We need the bottom of a micro servo's case. Sizes in mm from the middle of its rim, X toward the lead, Z up; the outside lies at Z −5.5, on a 23×12.2 outline.
- Body above: rebates 0.75 deep, outer faces at Y ±5.53 (10.1 long) and X −11 (4.1 wide). It must fit one way round only.
- Motor, X −6.2: Ø10 with flats 8 apart along X, back at Z −2.7, tail Ø2.2×0.8, solder tags at Y ±3.6 down to Z −4.1. Its nose is a press fit in the body. Hold it up against its seat without glue, though its length varies.
- Angle sensor, X 5.4: Ø9, back at Z 5.7. A gear is later pressed onto its shaft from above. Its tags lie at X 2.2.
- Five Ø0.8 wires leave side by side at the +X rim; a tug mustn't reach their solder.
- Four Ø1 screws from outside, X ±10.1, Y ±4.7, heads Ø1.9×0.5, not proud.
- 200,000 a year, indoors and on dry ground.

Besides closing the case, this part has to prop two bought units whose lengths vary. It is an ABS moulding with small crush ridges that give way to suit.

A ring with a 2.3 mm bore takes the motor's tail. Four ridges on it, 0.25 mm high, overlap the motor's back by 0.04 mm. A longer motor crushes them further; one that is more than 0.04 mm short doesn't reach them, and only its nose's press fit in the body holds it. That misses the brief: the ring must rise by 0.08 mm, for an overlap of 0.12 mm. The ridges then reach a motor up to 0.12 mm short, and have 0.13 mm left to give under a long one. Two 2 mm posts at Y ±3.6 reach the sensor in the same way, and must rise by as much, or the gear press can push a short sensor down off its seat. They stand nearly 10 mm tall and take the force of the gear press, so webs tie their lower 4 mm to the side walls.

Tongues on both long sides are 0.02 mm tight. A third tongue at the motor's end only means the base closes one way round.

The wire notch is 4.2 mm wide and 0.8 mm deep. A bead across it, 0.15 mm high, bites into the insulation. Corner steps 0.5 mm deep sink the screw heads.

The model, in CadQuery:

```python
"""Base cover. Origin: the middle of its rim."""

from math import radians, tan
import cadquery as cq

LENGTH = 23
THICK = 12.2
BASE_SEAM, GEAR_SEAM = 5.5, 16
CORNER_R, EDGE_R = 0.4, 0.3
DRAFT = 0.5
WALL, FLOOR, INSIDE_R = 1.0, 1.2, 0.25
LEAD_IN, SMALL_CHAMFER = 0.3, 0.2
STEP_SIDE, STEP_DEPTH = 2.5, 0.5
LAP_W, LAP_H, LAP_SIDE, LAP_END = 0.45, 0.6, 10, 4
CRUSH_W, CRUSH_H, CRUSH = 0.5, 0.25, 0.04  # ridges on the base, which give by CRUSH, and by more under a long motor
BASE_H = BASE_SEAM
DECK_UNDER = GEAR_SEAM - FLOOR
SCREW_INSET = 1.4
SCREW_CLEAR_D = 1.1
SCREWS = [(i * (LENGTH / 2 - SCREW_INSET), j * (THICK / 2 - SCREW_INSET)) for i in (1, -1) for j in (1, -1)]
STAGE_1_CENTRES = 5.6
STAGE_4_CENTRES = 6
OUTPUT_X = 5.4
IDLER_X = OUTPUT_X - STAGE_4_CENTRES
MOTOR_X = IDLER_X - STAGE_1_CENTRES
MOTOR_L = 12
TAIL_D = 2.2
TAIL_PLAY = 0.1
MOTOR_BACK = DECK_UNDER - MOTOR_L
POT_H = 3.6
PROP_D = 2.0
PROP_Y = 3.6
POT_BACK = DECK_UNDER - POT_H
WIRE_D = 0.8
WAYS = 5
NOTCH_W = WAYS * WIRE_D + 0.2
NOTCH_DRAFT = 5
BEAD_W, BEAD_H = 0.6, 0.15


def level(z, x=0):
    return cq.Workplane("XY", origin=(x, 0, z))


def room(depth):
    """The inside of the case: round about the axes of the motor and the sensor, which leaves the corners solid for the screws."""
    width = THICK - 2 * WALL
    end = level(0, WALL).rect(LENGTH, THICK).extrude(-depth, taper=DRAFT)
    return (
        level(0, (MOTOR_X + OUTPUT_X) / 2)
        .slot2D(OUTPUT_X - MOTOR_X + width, width)
        .extrude(-depth, taper=DRAFT)
        .intersect(end)
        .faces("<Z")
        .edges()
        .fillet(INSIDE_R)
    )


def crush_ridge(length):
    """A sharp ridge along X. Origin: the middle of its foot."""
    return (
        cq.Workplane("YZ")
        .polyline([(-CRUSH_W / 2, 0), (CRUSH_W / 2, 0), (0, CRUSH_H)])
        .close()
        .extrude(length / 2, both=True)
        .val()
    )


floor = FLOOR - BASE_H
base = (
    level(0)
    .placeSketch(cq.Sketch().rect(LENGTH, THICK).vertices().fillet(CORNER_R))
    .extrude(-BASE_H, taper=DRAFT)
    .faces("<Z")
    .edges()
    .fillet(EDGE_R)
)

# Corner steps for the screw heads
steps = (
    cq.Sketch()
    .rarray(LENGTH, THICK, 2, 2)
    .rect(2 * STEP_SIDE, 2 * STEP_SIDE)
    .reset()
    .vertices()
    .fillet(STEP_SIDE - SCREW_INSET)
)
base = base.cut(level(-BASE_H).placeSketch(steps).extrude(STEP_DEPTH))
base = base.cut(room(-floor))

# Lap and wire notch
# The lap is on both long sides, where it is a push fit, and the motor's end only, so that it closes one way round.
side_laps = level(0).rarray(1, THICK - 2 * WALL + LAP_W, 1, 2).rect(LAP_SIDE, LAP_W).extrude(LAP_H)
end_lap = level(0, WALL - (LENGTH + LAP_W) / 2).rect(LAP_W, LAP_END).extrude(LAP_H)
base = (
    base.union(side_laps)
    .union(end_lap)
    .edges("|X")
    .edges(">Z")
    .edges("<Y or >Y")
    .chamfer(SMALL_CHAMFER)
)
flare = WIRE_D * tan(radians(NOTCH_DRAFT))
notch = (
    cq.Workplane("YZ")
    .polyline([
        (-NOTCH_W / 2, -WIRE_D),
        (NOTCH_W / 2, -WIRE_D),
        (NOTCH_W / 2 + flare, 0),
        (-NOTCH_W / 2 - flare, 0),
    ])
    .close()
    .extrude(LENGTH)
)
base = base.cut(notch)

# Bead across the notch: it bites into the insulation, so a pull on the lead doesn't reach the solder
bead = (
    cq.Workplane("XZ", origin=((LENGTH - WALL) / 2, 0, -WIRE_D))
    .polyline([
        (-BEAD_W / 2, 0),
        (BEAD_W / 2, 0),
        (BEAD_W / 2 - BEAD_H, BEAD_H),
        (-BEAD_W / 2 + BEAD_H, BEAD_H),
    ])
    .close()
    .extrude(NOTCH_W / 2 + WALL / 2, both=True)
)
base = base.union(bead)

# Ring that takes the motor's tail; its crush ridges hold the motor against its seat in the body above
ring_top = MOTOR_BACK + CRUSH - CRUSH_H - BASE_SEAM
ring = (
    level(floor, MOTOR_X)
    .circle((TAIL_D + TAIL_PLAY) / 2 + FLOOR)
    .circle((TAIL_D + TAIL_PLAY) / 2)
    .extrude(ring_top - floor)
    .faces(">Z")
    .edges(cq.selectors.RadiusNthSelector(0))
    .chamfer(SMALL_CHAMFER)
)
ring_ridge = crush_ridge(FLOOR - 2 * SMALL_CHAMFER)
ring_ridges = (
    level(ring_top, MOTOR_X)
    .polarArray((TAIL_D + TAIL_PLAY + FLOOR + SMALL_CHAMFER) / 2, 0, 360, 4)
    .eachpoint(lambda loc: ring_ridge.moved(loc), True)
)
base = base.union(ring).union(ring_ridges)

# Two posts, tied to the walls, whose ridges hold the potentiometer likewise
post_h = POT_BACK + CRUSH - CRUSH_H - FLOOR
posts = level(floor, OUTPUT_X).rarray(1, 2 * PROP_Y, 1, 2).circle(PROP_D / 2).extrude(post_h, taper=DRAFT)
post_ridge = crush_ridge(PROP_D - CRUSH_W)
post_ridges = (
    level(floor + post_h, OUTPUT_X)
    .rarray(1, 2 * PROP_Y, 1, 2)
    .eachpoint(lambda loc: post_ridge.moved(loc), True)
)
tie_end = (THICK - WALL) / 2
ties = (
    level(floor, OUTPUT_X)
    .rarray(1, tie_end + PROP_Y, 1, 2)
    .rect(WALL, tie_end - PROP_Y)
    .extrude(-floor - LEAD_IN, taper=DRAFT)
)
base = base.union(posts).union(post_ridges).union(ties)

# The screws' clearance holes, narrowing with the draft
screw_depth = BASE_H - STEP_DEPTH
screw_ways = (
    level(0)
    .pushPoints(SCREWS)
    .circle(SCREW_CLEAR_D / 2 + screw_depth * tan(radians(DRAFT)))
    .extrude(-screw_depth, taper=DRAFT)
)
base = base.cut(screw_ways)

result = base
```
